This is the main frame of a 56 g racing quadcopter. Everything else hangs on it. Positions are from the craft's centre, with y towards the tail.

- Four rubber motor mounts at (±38.9, ±38.9), each with an 11 mm neck and a 16.2 mm upper flange. Their grooves will be made to suit the frame.
- Four posts, 3.5 mm across, stand on top at (±13, ±11). M2 countersunk screws with 3 mm heads hold them from below and must lie flush, because a battery is strapped there.
- A 10 mm strap passes round the frame, centred at y = 1.
- An upright circuit board, 0.8 mm thick, stands on top at y = -16.1. Its tongue is 6.2 mm wide and 1.5 mm long.
- Load: a 12 N upward knock at any motor.
- Damp grass, crashes, 60 °C in storage.
- 10,000 a year. The shop can't cut carbon-fibre sheet.

The knock on an arm decides the plate. With carbon ruled out, woven glass-epoxy is a stiff, light sheet that springs back after a crash, and routing it needs no mould. I cut it with the arms along warp and weft, where the glass carries the bending.

An arm 8 mm wide and 1.6 mm thick, loaded 33.1 mm from its root, sees 12 x 33.1 / 3.41 = 116 MPa, about a third of the laminate's strength. The roots are rounded by 2 mm at the nose and 5 mm at the tail, so no sharp corner starts a crack.

Each arm ends in a ring, 11 mm inside and 14.4 mm outside, with five lugs out to 16 mm under the mount's flange. The post holes are 2.2 mm, countersunk to 3.2 mm, so the 3 mm heads lie flush. Short wings, 31.2 mm across, carry the strap. The board's slot is 7.6 x 1.0 mm, which leaves 0.2 mm of play on the thickness.

The model, in CadQuery:

```python
"""X plate."""

import math
import cadquery as cq

SIDES = (-1, 1)
WHEELBASE = 110
ARM_REACH = WHEELBASE / 2
ROTORS = [("front right", 225, 1, -37), ("front left", 315, -1, 53), ("rear left", 45, 1, -39), ("rear right", 135, -1, 28)]
PLATE_T = 1.6
WEAVE_ANGLE = 45  # the plate's own axes, and with them the weave, run along the arms
ARM_W = 8
RING_D, RING_BORE = 14.4, 11
LUG_D, LUG_W, LUG_ANGLES = 16, 4.4, (-120, -60, 0, 60, 120)
NOSE_Y, NOSE_W, TAIL_Y, TAIL_W = -21, 20, 20.3, 14
ROOT_X, ROOT_Y = 12.7, 18.2
WING_W, WING_L = 31.2, 12
PLATE_R, CROOK_R, ROOT_R, BLEND_R = 0.8, 1.2, 2, 3
FAIRING_R = 5  # where the tail runs into the arms
CAMERA_SLOT_L, CAMERA_SLOT_W = 7.6, 1  # for the transmitter's tongue
POST_X, POST_Y = 13, 11
SCREW_HOLE = 2.2
SINK_D = 3.2
POSTS = [(sx * POST_X, sy * POST_Y) for sy in SIDES for sx in SIDES]
CAMERA_T = 0.8
CAMERA_Y, STACK_GAP = -19, 2.5
VTX_Y = CAMERA_Y + STACK_GAP


def near(points, reach=0.3):
    """A test for the corners at these points."""
    return lambda v: any(math.dist(v.toTuple()[:2], p) < reach for p in points)


def both_sides(points):
    """A closed outline from its half on +x."""
    return [*points, *[(-x, y) for x, y in reversed(points)]]


def polar(radius, angle):
    return radius * math.cos(math.radians(angle)), radius * math.sin(math.radians(angle))


def polar_places(radius, angles):
    """Places around the origin, each turned to face outward."""
    return [cq.Location(cq.Vector(*polar(radius, a)), cq.Vector(0, 0, 1), a) for a in angles]


def x_plate_outline():
    """As it lies in the craft."""
    body = both_sides([(NOSE_W / 2, NOSE_Y), (ROOT_X, -ROOT_Y), (WING_L, -WING_L), (WING_L / 2, -WING_L / 2), (WING_L / 2, WING_L / 2),
                       (WING_L, WING_L), (ROOT_X, ROOT_Y), (TAIL_W / 2, TAIL_Y)])
    ring = (
        cq.Sketch()
        .circle(RING_D / 2)
        .push(polar_places(LUG_D / 2, LUG_ANGLES))
        .rect(LUG_D, LUG_W)
        .reset()
        .circle(LUG_D / 2, mode="i")
        .clean()
    )
    motors = polar_places(ARM_REACH, [r[1] for r in ROTORS])

    outline = cq.Sketch().polygon([*body, body[0]]).rect(WING_W, WING_L)
    for _, bearing, _, _ in ROTORS[:2]:
        outline = outline.rect(WHEELBASE, ARM_W, angle=bearing)
    outline = outline.push(motors).each(lambda place: ring.moved(place)).reset().clean()

    def on_ring(v):
        from_motor = min(math.dist(v.toTuple()[:2], polar(ARM_REACH, r[1])) for r in ROTORS)
        return abs(from_motor - RING_D / 2) < 0.01

    def on_nose_or_tail(v):
        x, y, _ = v.toTuple()
        return abs(x) < ROOT_X and min(abs(y - NOSE_Y), abs(y - TAIL_Y)) < 0.01

    crooks, tips = (both_sides([(x, side * WING_L / 2) for side in SIDES]) for x in (WING_L / 2 + ARM_W / math.sqrt(2), WING_W / 2))
    for corners, radius in [
        (on_ring, PLATE_R),
        (near(crooks), CROOK_R),
        (near(tips), PLATE_R),
        (near(both_sides([(ROOT_X, -ROOT_Y)]), 0.5), ROOT_R),
        (near(both_sides([(ROOT_X, ROOT_Y)]), 0.5), FAIRING_R),
        (on_nose_or_tail, BLEND_R),
    ]:
        outline = outline.vertices().filter(corners).fillet(radius).reset()

    return (
        outline
        .push(motors)
        .circle(RING_BORE / 2, mode="s")
        .reset()
        .push([(0, VTX_Y + CAMERA_T / 2)])
        .slot(CAMERA_SLOT_L - CAMERA_SLOT_W, CAMERA_SLOT_W, mode="s")
        .reset()
    )


plate = (
    cq.Workplane("XY")
    .placeSketch(x_plate_outline())
    .extrude(PLATE_T)
    .faces("<Z")
    .workplane(origin=(0, 0, 0))
    .pushPoints(POSTS)
    .cskHole(SCREW_HOLE, SINK_D, 90)
    .rotate((0, 0, 0), (0, 0, 1), WEAVE_ANGLE)
)

result = plate
```
